- Rotor shaft of a small drone motor, 19,100 rpm, outdoors. Heights in mm from the motor's mounting face, upward.
- Two ball bearings, bore 1.5, at 0 to 2 and 8.2 to 10.2. Their inner rings are 2.2 across and are a push fit.
- The rotor's aluminium bell is pressed on from above, bore 1.48, from 10.5 to 13.3. It must be stopped at 10.5 and stay off the bearing's shield.
- The propeller, bore 1.55, sits from 13.3 to 16.9 and is centred by the shaft. Its own screws carry the torque into the bell.
- Below the lower bearing come a 0.2 shim and a 0.3 thick E-clip for a 1.2 groove; 0.1 of end float is wanted.
- The mounting plate below is 2.5 thick, with a 4.2 hole.
- Pull: 1.3 N upward. 12,000 a year.

The shaft locates everything but carries almost no torque, so accuracy and wear decide. Stainless 420 can be hardened and ground, and it resists damp.

A collar of 2.2 mm, from 10.2 to 10.5 mm, does two jobs. It stops the bell when that is pressed on, and it stands on the upper bearing's inner ring without touching the shield. Turning it from 2.5 mm bar cuts away more than half the steel, but that is only about 0.4 g a shaft, or 5 kg a year, too little to pay for the dies that upsetting a collar on wire would need. The groove calls for a lathe anyway, so shaft, collar and groove are all turned from bar while the steel is soft. Grinding follows hardening and finishes the journals and the collar's faces.

The groove is 0.4 mm wide, from -0.6 to -0.2 mm. With a 0.3 mm clip, that gives the 0.1 mm of float. Below it 0.8 mm of shaft, end chamfer included, holds the clip against 1.3 N.

The shaft ends at -1.4 mm, inside the plate's hole, and at 16.7 mm, just below the propeller's top. Both ends have a 0.15 mm chamfer for assembly.

The part in CadQuery (millimetres):

```python
"""Shaft. The bell is pressed down to the collar, which then stands on the upper bearing's inner ring."""

import cadquery as cq

TUBE_TOP = 10.2
INNER_RING_D = 2.2
CEILING_Z = 10.5
SHAFT_D = 1.5
SHAFT_END = -1.4
SHAFT_TOP = 16.7
SHAFT_CHAMFER = 0.15
CLIP_T = 0.3
GROOVE_D = 1.2
GROOVE_W = 0.4
END_FLOAT = 0.1
SHIM_T = 0.2  # the parts between collar and clip stray by 0.1, so the shim is picked last, from 0.1 to 0.3 in steps of 0.05
CLIP_Z = -SHIM_T - CLIP_T
GROOVE_Z = CLIP_Z - END_FLOAT

shaft = (
    cq.Workplane("XY", origin=(0, 0, SHAFT_END))
    .circle(SHAFT_D / 2)
    .extrude(SHAFT_TOP - SHAFT_END)
    .faces("<Z or >Z")
    .chamfer(SHAFT_CHAMFER)
)
collar = (
    cq.Workplane("XY", origin=(0, 0, TUBE_TOP))
    .circle(INNER_RING_D / 2)
    .extrude(CEILING_Z - TUBE_TOP)
)
groove = (
    cq.Workplane("XY", origin=(0, 0, GROOVE_Z))
    .circle(SHAFT_D)
    .circle(GROOVE_D / 2)
    .extrude(GROOVE_W)
)

result = shaft.union(collar).cut(groove)
```
